Join a robot's forearm to the reducer that rolls it. Datum: roll axis and the reducer's output face, x forward, angles anticlockwise from the horizontal on the right, seen from the front.

Reducer: output 75 across, eight M4 threads on 62, the first at 22.5°, pilot 48 standing out 3, a 4 mm dowel standing out 6 at radius 31, 0°. A cable tube's flange and O-ring need 3.4 mm in front of the pilot. A fixed housing round the output ends at x 7. The roll motor, fixed to it, stands beside the ring up to x 29, its near side 63.6 from the axis.

Forearm: root face at x 31, a 114 mm disc centred 43 above the axis. M6 threads at radius 52, at 36, 72, 108 and 144°; 6 mm dowels 20 to either side, 2 above the axis.

A 12 mm cable bundle passes through the middle. A switch on the housing senses a magnet, 10 × 3, at radius 53, 235°, facing back.

Torque peaks at 56 N m, tilt at 65 N m. 60 a year.

The two bolt patterns don't match: one is a full circle, the other lies only in the upper half, where the cranked forearm overlaps. A ring 31 long takes both, with screws from opposite faces.

A boss as wide as the output, 75, runs 8 mm forward before the flange of 119 begins, so the flange turns 1 mm clear of the housing. The M4 heads are sunk 9 deep from the front. The M6 heads come from the back, 8 deep, and stay below the face that passes the housing. At 3.5 N m each M4 clamps 4.4 kN, so friction holds 8 × 4,400 × 0.15 × 0.031 = 164 N m against 56.

A 48 mm seat, 6.4 deep, centres the ring and leaves room for the tube's flange and seal. The bore beyond it is 18. The reducer's dowel stands in a radial slot, so it only clocks.

The round form is turned from 6061-T6 bar, and the holes are drilled on the mill. The magnet is glued into a pocket 3 deep.

The part in build123d (millimetres):

```python
"""Root ring. X is the roll axis, and the reducer's output face lies at x = 100; angles run from +Y toward +Z."""

import math
from collections import namedtuple
from build123d import *

def polar(radius, angle, at=(0, 0)):
    return at[0] + radius * math.cos(math.radians(angle)), at[1] + radius * math.sin(math.radians(angle))


def ring(circle, count, first=0, at=(0, 0)):
    return [polar(circle / 2, first + 360 * k / count, at) for k in range(count)]


CLEARANCE = {3: 3.4, 4: 4.5, 5: 5.5, 6: 6.6, 8: 9, 10: 11}
COUNTERBORE = {3: 6.5, 4: 8, 5: 10, 6: 11, 8: 15, 10: 18}
LEAD_IN = 0.5
DOWEL, DOWEL_LENGTH = 6, 16                                  # ISO 2338
DOWEL_SLOT = 1
MAGNET, RING_MAGNET, GLUE = (6, 3), (10, 3), 0.1             # what the home switches sense, and the play for its glue
Reducer = namedtuple("Reducer", "output body flange front back spigot end circle count screw out_circle out_count out_screw seal pin")
Pin = namedtuple("Pin", "d length radius angle")             # the dowel that clocks an output, and shares its torque with the screws
ELBOW_GEAR = Reducer(62, 86, 107, 36, 48, 67, 52, 96, 10, 5, 40, 8, 6, 75, Pin(6, 16, 25.5, 22.5))
ROLL_GEAR = Reducer(75, 90, 90, 16, 38, 66, 44, 83, 12, 3, 62, 8, 4, None, Pin(4, 12, 31, 0))
PIN_ROOM = 0.5
Hollow = namedtuple("Hollow", "pilot shaft bore end tube hub")   # output pilot, input shaft, its bore and end, guide tube's bore, pulley's hub
ROLL_BORE = Hollow(48, 30, 21, 64, 16, 9)
OUTPUT_PILOT = 3
TUBE_FLANGE, TUBE_RELIEF = 3, 0.4                            # the seat is deeper than pilot and flange, so the screws clamp metal to metal
TUBE_SEAT = OUTPUT_PILOT + TUBE_FLANGE + TUBE_RELIEF


def output_holes(gear, at=(0, 0)):
    return ring(gear.out_circle, gear.out_count, 0 if gear is ELBOW_GEAR else 180 / gear.out_count, at)


def pin_hole(pin, at=(0, 0), hand=1):
    return [polar(pin.radius, hand * pin.angle, at)]


ROLL_OUTPUT_X = 100
RING, RING_BACK, RING_FRONT = 119, 108, 131
ROOT_SCREWS, ROOT_DOWELS = [polar(52, a) for a in (36, 72, 108, 144)], [(-20, 2), (20, 2)]
ROLL_MAGNET = polar(53, 235)                                 # meets the switch with the roll at zero
ROOT_WAY = (18, 42)
SECTION = {"X": Plane.YZ, "Y": Plane.XZ, "Z": Plane.XY}       # outlines lie in (y, z), (x, z) and (x, y)
WAY = {"X": Vector(1, 0, 0), "Y": Vector(0, 1, 0), "Z": Vector(0, 0, 1)}
CUT = Mode.SUBTRACT


def outline(corners):
    """A polygon of (u, v) or (u, v, corner radius)."""
    with BuildSketch() as sketch:
        with BuildLine():
            Polyline(*(corner[:2] for corner in corners), close=True)
        make_face()
        for u, v, *radius in corners:
            if radius:
                fillet(sketch.vertices().sort_by_distance((u, v, 0))[0], radius[0])
    return sketch.sketch


def oblong(length, width, at=(0, 0), turn=0):
    with BuildSketch() as sketch, Locations(at):
        SlotOverall(length, width, rotation=turn)
    return sketch.sketch


def laid(shape, axis, at):
    return Pos(WAY[axis] * at) * (SECTION[axis] * shape)


def slab(shape, axis, start, end, mode=Mode.ADD):
    """Extrudes an outline along X, Y or Z, from start to end."""
    extrude(laid(shape, axis, start), amount=abs(end - start), dir=WAY[axis] * math.copysign(1, end - start), mode=mode)


def on(side, at, points=((0, 0),)):
    """Places on a face that looks toward side ("+Z", "-Y", ...), their z out of the metal."""
    sign, axis = int(side[0] + "1"), side[1]
    plane = SECTION[axis]
    return [Plane(plane.from_local_coords(p[:2]) + WAY[axis] * at, plane.x_dir, WAY[axis] * sign).location for p in points]


def drilled(places, diameter, depth):
    with Locations(*places):
        Cylinder(diameter / 2, depth, align=(Align.CENTER, Align.CENTER, Align.MAX), mode=CUT)


def bolted(places, size, depth, head=0):
    """A clearance hole, counterbored for the head."""
    drilled(places, CLEARANCE[size], depth)
    if head:
        drilled(places, COUNTERBORE[size], head)


def dowel_slot(side, at, middle, diameter, depth, turn=0):
    """A slot of the dowel's width, H8, that points at the pilot or at the other dowel, so their distance is free."""
    slab(oblong(diameter + DOWEL_SLOT, diameter, middle, turn), side[1], at, at - int(side[0] + "1") * depth, CUT)


def pin_seat(side, at, pin, axis=(0, 0), hand=1):
    """A link's slot for the dowel that stands in a reducer's output."""
    dowel_slot(side, at, *pin_hole(pin, axis, hand), pin.d, pin.length / 2 + PIN_ROOM, hand * pin.angle)


def magnet_pocket(places, size=MAGNET):
    drilled(places, size[0] + GLUE, size[1])


def root_profile():
    back, pilot, floor, bore = ROLL_OUTPUT_X, ROLL_BORE.pilot, ROLL_OUTPUT_X + TUBE_SEAT, ROOT_WAY[0]
    return [(pilot + 1, back), (ROLL_GEAR.output, back), (ROLL_GEAR.output, RING_BACK), (RING - 1, RING_BACK), (RING, RING_BACK + LEAD_IN), (RING, RING_FRONT - LEAD_IN),
            (RING - 1, RING_FRONT), (bore + 1, RING_FRONT), (bore, RING_FRONT - LEAD_IN), (bore, floor), (pilot, floor), (pilot, back + LEAD_IN)]


with BuildPart() as root:
    revolve(outline([(x, d / 2) for d, x in root_profile()]), Axis.X)
    bolted(on("+X", RING_FRONT, output_holes(ROLL_GEAR)), ROLL_GEAR.out_screw, RING_FRONT - ROLL_OUTPUT_X, 9)
    bolted(on("-X", RING_BACK, ROOT_SCREWS), 6, RING_FRONT - RING_BACK, 8)
    drilled(on("+X", RING_FRONT, ROOT_DOWELS), DOWEL, DOWEL_LENGTH / 2)
    pin_seat("-X", ROLL_OUTPUT_X, ROLL_GEAR.pin)
    magnet_pocket(on("-X", RING_BACK, [ROLL_MAGNET]), RING_MAGNET)

result = root.part
```
